On a robot's torso, the front of the right shoulder's root needs a skin leading from the middle cowl out to a round light ring; the two cowl pieces become one before they are fitted, thirty a year. From the hips' pitch axis on the robot's midplane, the middle cowl ends 58 mm to the right, as a section from 100 to 270 mm back and 463 to 668 mm up with its front corners rounded to 8 mm below and 45 above, and a rear cowl takes over from 185 mm back. The fixed light ring, 152 mm across and 14 wide, is centred 138 mm back, 172 to the right and 540 up, its axis pointing outward, 8° forward and 8° up; a 130 mm drive mount passes through behind it. Below the collar the chest's shell ends 460 mm up; the spine and the light ring's lead come up through an opening in its top, which starts 148 mm back and reaches 139.5 mm to the right.

The collar has to turn a nearly square section into a round one on a tilted axis. That is a free-form shell, so I print it in PA12 powder with walls of 1.3 to 1.8 mm, thinnest on the sloping top near the ring, and paint it.

Its surface runs straight from the cowl's section to an almost half-round front that follows the light ring, and stops 0.4 mm short of the ring. There a 1.5 mm end wall stiffens the edge. It has the larger part of a 134 mm opening, 2 mm clear of the drive mount all round.

At the other end the collar is bonded to the middle cowl. Above 625 mm a flange 1.5 mm thick and 6.5 mm wide turns inward and gives the adhesive a face; lower down the walls meet edge to edge. The rear edge is a plain cut at 185 mm, where the rear cowl follows with a 0.4 mm seam. The underside is open from 148 mm back to that edge, and out to 149 mm from the midplane, for the spine and the light ring's lead.

The part in CadQuery (millimetres):

```python
"""Right front collar."""

import math
import cadquery as cq

RING_AT, SWEEP, RISE = (138, -172, 540), 8, 8  # light ring, and how the shoulder pitch axis points forward and up
WALL = 1.5
SEAM = 0.4
COWL_HALF, COWL_X, COWL_Z, COWL_RADII = 58, (100, 270), (463, 668), (8, 8, 70, 45)
COLLAR_X = (-77, 132)
COLLAR_Z = (-76, 77)
COLLAR_RADII = (75, 20, 55, 75)
RING_W = 14
PANEL_X = 140
SHOULDER_RING = 130
SPINE_X = (238, 263)
WINDOW = (104, 478, 618)
RING = (
    cq.Location(RING_AT)
    * cq.Location((0, 0, 0), (1, 0, 0), -RISE)
    * cq.Location((0, 0, 0), (0, 0, 1), -SWEEP)
)
COWL_SPLIT = 185


def block(x0, x1, y0, y1, z0, z1):
    return cq.Workplane(origin=(x0, y0, z0)).box(x1 - x0, y1 - y0, z1 - z0, centered=False)


def section(y, u, v, radii, wall=0):
    """A rounded rectangle, less the wall."""
    u0, u1, v0, v1 = u[0] + wall, u[1] - wall, v[0] + wall, v[1] - wall
    a, b, c, d = [r - wall for r in radii]
    k = 1 - math.sqrt(0.5)
    return (
        cq.Workplane("XZ", origin=(0, y, 0))
        .moveTo(u0, v0 + a)
        .threePointArc((u0 + k * a, v0 + k * a), (u0 + a, v0))
        .lineTo(u1 - b, v0)
        .threePointArc((u1 - k * b, v0 + k * b), (u1, v0 + b))
        .lineTo(u1, v1 - c)
        .threePointArc((u1 - k * c, v1 - k * c), (u1 - c, v1))
        .lineTo(u0 + d, v1)
        .threePointArc((u0 + k * d, v1 - k * d), (u0, v1 - d))
        .close()
    )


def cowl_body(wall=0):
    middle = section(-COWL_HALF, COWL_X, COWL_Z, COWL_RADII, wall * 1.2).val()
    collars = [
        section(y, COLLAR_X, COLLAR_Z, COLLAR_RADII, wall * 1.2).val().moved(RING)
        for y in (26, RING_W / 2 + SEAM + wall)
    ]
    return cq.Workplane(obj=cq.Solid.makeLoft([middle, *collars], True))


def cowl_shell():
    opening = cq.Solid.makeCylinder(
        (SHOULDER_RING + 4) / 2, 14, cq.Vector(0, 0, 0), cq.Vector(0, 1, 0)
    ).moved(RING)
    return (
        cowl_body()
        .cut(cowl_body(WALL))
        .cut(cq.Workplane(obj=opening))
        .cut(block(PANEL_X + 8, SPINE_X[1] + 1, -149, 149, 450, 470))
    )


def make_front_collar():
    # Front and rear cowl are each bonded from a middle and two collars, which fit the printer
    flange = (
        section(-COWL_HALF, COWL_X, COWL_Z, COWL_RADII, 1)
        .extrude(WALL)
        .cut(section(-COWL_HALF, COWL_X, COWL_Z, COWL_RADII, 7.5).extrude(WALL))
        .cut(block(0, 300, -100, 0, 400, WINDOW[2] + 7))
    )
    return cowl_shell().union(flange).intersect(block(0, COWL_SPLIT, -220, -COWL_HALF, 400, 700))


result = make_front_collar().mirror("XZ")
```
